Until a cord is fitted, both fibre ports of a transceiver must stay clean. Design one plug for the pair, pulled out by hand and used again; 200,000 a year. In mm: x back from the module's front face, y from centre, z up from its underside.

The ports are centred at y ±3.125, z 4.3. Each is 4.65 square at x 14.5 and widens towards the front by 0.25° a side. In each stands a barrel 2.9 across, from x 10.3 to a collar 4.0 across whose face is at x 13.2. The barrel's end must be covered.

A wire handle stands beside the nose, its arms 0.8 thick at y ±6.6, x 1.35, pivoting at z −0.25. It releases the module when swung forward, and the plug must prevent that. The plug may stand out 6 mm in front of the module.

A soft plug can grip the ports without a latch and cannot scratch the barrels, so I mould it in black EPDM rubber.

Two prongs, 4.5 mm square, slide in with 0.075 mm to spare on each side at the deep end. They stop on the collars at x 13.2. Each has a 2.9 mm socket, 6 deep, that caps the barrel and leaves 3.1 mm free beyond its end. The prong's wall is 0.8 mm at its thinnest.

Holding comes from a small bead on either side of each prong. It stands 0.3 mm proud and is squeezed about 0.2 by the port. Beads this low strip out of the mould without a side action.

The head is 13.6 wide, 7 high and 3.2 thick, and stands out 3.6 mm. Its width is what blocks the handle: the arms meet its back after about 11° of swing. Only the beads hold the plug against that push, so this needs a test. Rounded edges make it kinder to the fingers.

The model, in OpenSCAD:

```openscad
// Dust plug.

$fn = 96;

PITCH = 6.25;
AXIS_Z = 4.3;
BARREL_D = 2.9;
PORT_YS = [PITCH / 2, -PITCH / 2];
COLLAR_X = 13.2;
HEAD_X = -2;
HEAD_Z = 3.2;
HEAD = [3.2, 13.6, 7];
HEAD_R = 0.6;
HEAD_FACE_R = 0.4;
PRONG = 4.5;
PRONG_R = 0.4;
PRONG_CHAMFER = 0.25;
BEAD_X = 8.8;
BEAD_D = 1.2;
BEAD_L = 3;
BEAD_H = 0.3;
SOCKET_L = 6;
eps = 0.01;

// hull of a post along +X in each corner of a width (Y) by height (Z) section
module corner_hull(width, height, r) {
    hull()
        for (y = [-1, 1], z = [-1, 1])
            translate([0, y * (width / 2 - r), z * (height / 2 - r)])
                rotate([0, 90, 0])
                    children();
}

module head() {
    translate([HEAD_X - HEAD.x / 2, 0, HEAD_Z])
        corner_hull(HEAD.y, HEAD.z, HEAD_R)
            rotate_extrude()
                polygon([
                    [0, 0],
                    for (a = [270 : 3.75 : 360])
                        [HEAD_R - HEAD_FACE_R + HEAD_FACE_R * cos(a),
                         HEAD_FACE_R + HEAD_FACE_R * sin(a)],
                    [HEAD_R, HEAD.x],
                    [0, HEAD.x]
                ]);
}

module prongs() {
    length = COLLAR_X - HEAD_X;
    for (y = PORT_YS)
        translate([HEAD_X, y, AXIS_Z])
            corner_hull(PRONG, PRONG, PRONG_R) {
                cylinder(h = length - PRONG_CHAMFER, r = PRONG_R);
                translate([0, 0, length - PRONG_CHAMFER])
                    cylinder(h = PRONG_CHAMFER, r1 = PRONG_R, r2 = PRONG_R - PRONG_CHAMFER);
            }
}

// friction beads
module beads() {
    for (y = PORT_YS, way = [1, -1])
        translate([BEAD_X, y + way * ((PRONG - BEAD_D) / 2 + BEAD_H), AXIS_Z])
            cylinder(h = BEAD_L, d = BEAD_D, center = true);
}

// sockets that cap the barrels
module sockets() {
    for (y = PORT_YS)
        translate([COLLAR_X - SOCKET_L, y, AXIS_Z])
            rotate([0, 90, 0])
                cylinder(h = SOCKET_L + eps, d = BARREL_D);
}

difference() {
    union() {
        head();
        prongs();
        beads();
    }
    sockets();
}
```
